This half shell closes a robot's forearm and carries its electronics. Origin on the elbow axis at the split, x to the wrist, y up; your side is -z.

- Elbow bearing, 15 x 24 x 5, on the axis, flush with your outer face at z = -32. The fork plate is at -32.8. A shove on the tool loads the bearing with 160 N.
- Two servos lie in the other half and need holding down: one with its back at z = -5.2 round the elbow, one at z = -9.5 for x 20 to 43.
- Wrist bearing, 32 across, axis y = -10, x 49.6 to 53.6, shared.
- Circuit board, seat at z = -25.8, holes at (9.5, -12) and (31.5, -2.5). Its sockets face down: x 6.9 to 22.1 (z -24.2 to -21.7), x 23.9 to 33.9 (z -24.2 to -19.4), and USB-C centred at x = -9.4, z = -14, for plugs 12.35 x 6.5. Next to the USB-C a Grove socket must be in reach too: x -14.2 to -4.6, z -20.8 to -16.2.
- The other half has a 1.2 lip and screw bosses at (-32.7, -22), (-32.7, 2), (40, -24.8), (40, 4.8).

3,000 a year.

All the outside sockets face down, so one slide in the mould can form all three windows. That keeps a PC-ABS injection moulding simple enough for 3,000 a year. The USB window is 12.8 mm wide, with a chamfer to guide the plug, and 11 mm high, so that it opens the Grove socket next to it too.

The elbow bearing is pressed into a seat bored after moulding, 0.06 mm under its size. A drafted hole wouldn't grip it evenly. The seat stands in a 28.2 mm boss with a shoulder 1.1 mm thick behind the ring. The 160 N over 24 x 5 mm is only 1.3 MPa.

Three posts reach the elbow servo's back, and a cross rib reaches the wrist servo, so closing the shell secures both. The wrist bearing is clamped in the same move.

The board sits on two screw bosses and a plain post. The shell screws go down deep wells to floors 1.7 mm thick near the split, so that short screws do. Round the seam a rebate takes the other half's lip, behind a 1.05 mm outer land.

The model, in FreeCAD:

```python
"""Forearm idle half."""

import FreeCAD as App
import Part
from FreeCAD import Vector
from math import asin, atan2, cos, degrees, hypot, radians, sin, tan

FORE_DROP = 10
RUN_GAP = 0.8  # between a link and each arm of the fork that carries it
STOP_GAP = 0.3
WALL, THIN, RIB = 2.5, 2.1, 1.5
DRAFT, CORE_DRAFT, SEAT_DRAFT = 0.6, 1.1, 2  # outside, inside, and on the way in to a seat
LIP, LAND, REVEAL = 1.2, 1.05, 0.1  # stepped joint: height, outer land and seam line
BEVEL_RISE, CREASE_R, LEAD_IN = 5, 1.5, 0.4
COVE = 1.2  # inside radius where two walls meet
PILOT_D, PILOT_DEPTH, BOSS_D = 1.6, 5, 4.6  # for 2 mm tapping screws
CLEAR_D, WELL_D, WELL_BOSS_D, WELL_FLOOR = 2.3, 4.1, 6.2, 1.7  # screw wells
BIG = dict(height=31, horn=6.5)
MEDIUM = dict(back=9.5, horn=5)  # takes the small horn
COLLAR = 0.5
HORN_SINK = 1.2
PITCH_BEARING = dict(outer=24, width=5, outer_land=21.5)  # 6802
ROLL_BEARING = dict(outer=32, width=4, outer_land=29.8)  # 6705
PRESS = 0.06
LABEL_DEPTH = 0.4
PLATE_SEAM = 37.8
BEVEL = 4
FORE_R, FORE_HALF, FORE_REAR, FORE_END = 19.25, 32, -24.3, 54.6
FORE_SCREWS = [(x, -FORE_DROP + y * side) for x, y in ((-32.7, 12), (40, 14.8)) for side in (1, -1)]
HEADER_WINDOW, SOCKET_WINDOW, HEADER_LABEL = (6.6, 22.4, -24.5, -21.4), (23.6, 34.2, -24.5, -19.1), (3, 22, -22, -19.3)  # x0, x1, z0, z1
USB_WINDOW, USB_CHAMFER = (-15.8, -3, -21, -10), 0.6
ELBOW_SERVO_TURN, FORE_WALL, ROLL_HORN_X, ROLL_BEARING_X = 206.5, 4.3, 48.7, 49.6
ROLL_RIBS, ROLL_RIB_DEPTH = (0, 4.2, 11.8), 2  # the roll bearing's rear shoulder, each side of its axis
TOOL_Z, TOOL_HOLES = -25.8, [(9.5, -12), (31.5, -2.5)]
FRONT = App.Placement(Vector(0, 0, 0), App.Rotation(Vector(1, 0, 0), 90))  # local x, y, z are x, z, -y
ON_AXIS = [(0, 0)]


def lean(height, draft=DRAFT):
    return abs(height) * tan(radians(draft))


def polar(r, angle, centre=(0, 0)):
    return (centre[0] + r * cos(radians(angle)), centre[1] + r * sin(radians(angle)))


def turned(spots, angle):
    return [polar(hypot(x, y), degrees(atan2(y, x)) + angle) for x, y in spots]


def behind_horn(servo):
    """From a horn's face to the top of its servo's case."""
    return servo["horn"] + COLLAR


def line(a, b):
    return Part.LineSegment(Vector(*a), Vector(*b)).toShape()


def arc(a, b, c):
    return Part.Arc(Vector(*a), Vector(*b), Vector(*c)).toShape()


def slot(a, b, r):
    """The outline stretched round two circles of radius r."""
    way = degrees(atan2(b[1] - a[1], b[0] - a[0]))
    a0, a1, a2 = [polar(r, way + turn, a) for turn in (90, 180, 270)]
    b0, b1, b2 = [polar(r, way + turn, b) for turn in (-90, 0, 90)]
    return Part.Wire([arc(a0, a1, a2), line(a2, b0), arc(b0, b1, b2), line(b2, a0)])


def oblong(x0, x1, y0, y1, grow=0):
    x0, x1, y0, y1 = x0 - grow, x1 + grow, y0 - grow, y1 + grow
    return Part.makePolygon([Vector(x, y, 0) for x, y in ((x0, y0), (x1, y0), (x1, y1), (x0, y1), (x0, y0))])


def stack(outline, levels):
    """A ruled body through outline(inset, ...) at each level (z, inset, ...)."""
    return Part.makeLoft([outline(*insets).translated(Vector(0, 0, z)) for z, *insets in levels], True, True)


def bevelled(inset, face, bevel, rise=BEVEL_RISE):
    """Levels of a drafted wall that bevels in to a flat face, or of the surface that lies inset inside it."""
    slope = atan2(bevel, rise)
    knee, top, draft = face - rise - inset * tan(slope / 2), face - inset, CORE_DRAFT if inset else DRAFT
    return [(0, inset, inset), (-knee, inset + lean(knee, draft), inset + lean(knee, draft)),
            (-top, lean(knee) + bevel + inset * tan(radians(45) - slope / 2), inset + lean(top, draft))]


def soften(body, inset, up_to):
    """On a wall's outer or inner skin, rounds the two creases of a bevel; an end face beyond x = up_to stays sharp."""
    level = [e for e in body.Edges if abs(e.CenterOfMass.z) > 0.01
             and all(abs(v.Z - e.CenterOfMass.z) < 0.01 for v in e.Vertexes)]
    return body.makeFillet(COVE if inset else CREASE_R, [e for e in level if e.CenterOfMass.x < up_to - inset])


def block(x0, x1, y0, y1, tip, root, draft=DRAFT):
    """A rib, pad or pocket that has its size at tip and grows by the draft toward root."""
    return stack(lambda grow: oblong(x0, x1, y0, y1, grow), [(tip, 0), (root, lean(root - tip, draft))])


def pegs(spots, d, tip, root, draft=DRAFT):
    """Round bosses or holes, d across at tip, that grow by the draft toward root."""
    (z0, r0), (z1, r1) = sorted([(tip, d / 2), (root, d / 2 + lean(root - tip, draft))])
    if draft:
        return [Part.makeCone(r0, r1, z1 - z0, Vector(x, y, z0)) for x, y in spots]
    return [Part.makeCylinder(r0, z1 - z0, Vector(x, y, z0)) for x, y in spots]


def pilots(spots, floor, mouth):
    """Holes for tapping screws, countersunk a little."""
    return (pegs(spots, PILOT_D - 2 * lean(mouth - floor), floor, mouth)
            + pegs(spots, PILOT_D - 0.5, mouth - 0.5, mouth, 45))


def wall_bosses(spots, d, outline, tip, root):
    """In a room with this outline: screw bosses, run fully into the wall so that they leave no slit."""
    bosses = []
    for x, y in spots:
        wall = outline.distToShape(Part.Vertex(x, y, 0))[1][0][0]
        beyond = polar(d, degrees(atan2(wall.y - y, wall.x - x)), (x, y))
        bosses.append(stack(lambda r: slot((x, y), beyond, r), [(tip, d / 2), (root, d / 2 + lean(root - tip))]))
    return bosses


def wells(spots, seat, mouth):
    """Screw pockets from mouth up to a floor that bears on the other piece at seat."""
    floor = seat - WELL_FLOOR
    return pegs(spots, WELL_D, floor, mouth) + pegs(spots, CLEAR_D, seat, floor, 0)


def bearing_boss(half, servo, posts):
    """In an idle half's room: the boss for the pitch bearing and the posts that hold the servo down."""
    boss = pegs(ON_AXIS, PITCH_BEARING["outer"] + 2 * THIN, PITCH_BEARING["width"] + 1.1 - half, -half)[0]
    x, y = TOOL_HOLES[0]
    boss.rotate(Vector(0, 0, 0), Vector(0, 0, 1), degrees(atan2(y, x)))  # its seam is lost in the first tool boss
    return [boss] + pegs(posts, 3.4, half + RUN_GAP - behind_horn(servo) - servo["height"], -PLATE_SEAM)


def bearing_seat(half):
    d = PITCH_BEARING["outer"] - PRESS
    return (pegs(ON_AXIS, d, PITCH_BEARING["width"] - half, -half, 0)
            + pegs(ON_AXIS, d - 2 * LEAD_IN, 2 * LEAD_IN - half, -half, 45)
            + pegs(ON_AXIS, PITCH_BEARING["outer_land"], PITCH_BEARING["width"] + 1.1 - half, -half, SEAT_DRAFT))


def fore_outline(inset, end):
    """A round-tailed box with a bulge round the elbow."""
    r, crease = FORE_R - inset, CREASE_R + inset
    bottom, top, tip = -FORE_DROP - r, r - FORE_DROP, FORE_END - end
    angle = degrees(asin((top + crease) / (r + crease)))  # from the elbow to the centre of a crease
    x, y = polar(r + crease, angle)
    foot, middle, head = (x, top), polar(crease, 225 + angle / 2, (x, y)), polar(r, angle)
    foot_2, middle_2, head_2 = [(-p[0], p[1]) for p in (foot, middle, head)]
    return Part.Wire([
        line((FORE_REAR, bottom), (tip, bottom)),
        line((tip, bottom), (tip, top)),
        line((tip, top), foot),
        arc(foot, middle, head),
        arc(head, (0, r), head_2),
        arc(head_2, middle_2, foot_2),
        line(foot_2, (FORE_REAR, top)),
        arc((FORE_REAR, top), (FORE_REAR - r, -FORE_DROP), (FORE_REAR, bottom)),
    ])


def fore_form(inset):
    return soften(stack(fore_outline, bevelled(inset, FORE_HALF, BEVEL)), inset, FORE_END - 1)


front = ROLL_HORN_X - behind_horn(MEDIUM)
ribs_x = ROLL_BEARING_X - ROLL_RIB_DEPTH

# the room inside
solids = wall_bosses(FORE_SCREWS, WELL_BOSS_D, fore_outline(WALL, WALL), -LIP, -FORE_HALF)
solids.append(block(FORE_END - FORE_WALL, FORE_END, -40, 20, -LIP, -FORE_HALF))
spans = [(y - RIB / 2, y + RIB / 2) for y in ROLL_RIBS] + [(ROLL_BEARING["outer_land"] / 2 - 0.3, FORE_R)]
for y0, y1 in spans + [(-y1, -y0) for y0, y1 in spans[1:]]:  # ribs all round behind the roll bearing
    solids.append(block(ribs_x, FORE_END, y0 - FORE_DROP, y1 - FORE_DROP, -LIP, -FORE_HALF))
solids += bearing_boss(FORE_HALF, BIG, turned([(8.3, -10), (-7, -9.5), (31.5, 0)], ELBOW_SERVO_TURN))
solids.append(block(front - 4, front - 4 + RIB, -30, 3 - FORE_DROP, -MEDIUM["back"], -FORE_HALF))  # holds the wrist servo in its nest
solids += pegs(TOOL_HOLES, BOSS_D, TOOL_Z, -FORE_HALF)
solids += pegs([(-17, -14)], 3.4, TOOL_Z, -FORE_HALF)
room = fore_form(WALL)
for solid in solids:
    room = room.cut(solid)
room = room.removeSplitter()

# the shell, with the rebate of the stepped joint
fore = fore_form(0)
fore = fore.cut(Part.makeBox(200, 200, 10, Vector(-100, -100, -REVEAL / 2)))
fore = fore.cut(Part.Face(fore_outline(LAND, LAND)).extrude(Vector(0, 0, -LIP)))
fore = fore.cut(room)

cuts = wells(FORE_SCREWS, -LIP, -FORE_HALF)
cuts.append(Part.makeCylinder((ROLL_BEARING["outer"] - PRESS) / 2, ROLL_BEARING["width"],
                              Vector(ROLL_BEARING_X, -FORE_DROP, 0), Vector(1, 0, 0)))
land_x = ROLL_HORN_X - HORN_SINK - STOP_GAP
cuts.append(Part.makeCylinder(ROLL_BEARING["outer_land"] / 2, FORE_END - land_x,
                              Vector(land_x, -FORE_DROP, 0), Vector(1, 0, 0)))
cuts += bearing_seat(FORE_HALF)
cuts += pilots(TOOL_HOLES, TOOL_Z - PILOT_DEPTH, TOOL_Z)
outer = FORE_DROP + FORE_R
openings = [block(*window, outer - WALL - 0.6, outer, draft=1) for window in (HEADER_WINDOW, SOCKET_WINDOW, USB_WINDOW)]
openings.append(block(*USB_WINDOW, outer - 0.15 - USB_CHAMFER, outer, draft=45))
openings.append(block(*HEADER_LABEL, outer - 0.2 - LABEL_DEPTH, outer, draft=5))
cuts += [opening.transformed(FRONT.toMatrix()) for opening in openings]
for tool in cuts:
    fore = fore.cut(tool)

result = fore.removeSplitter()
Part.show(result)
```
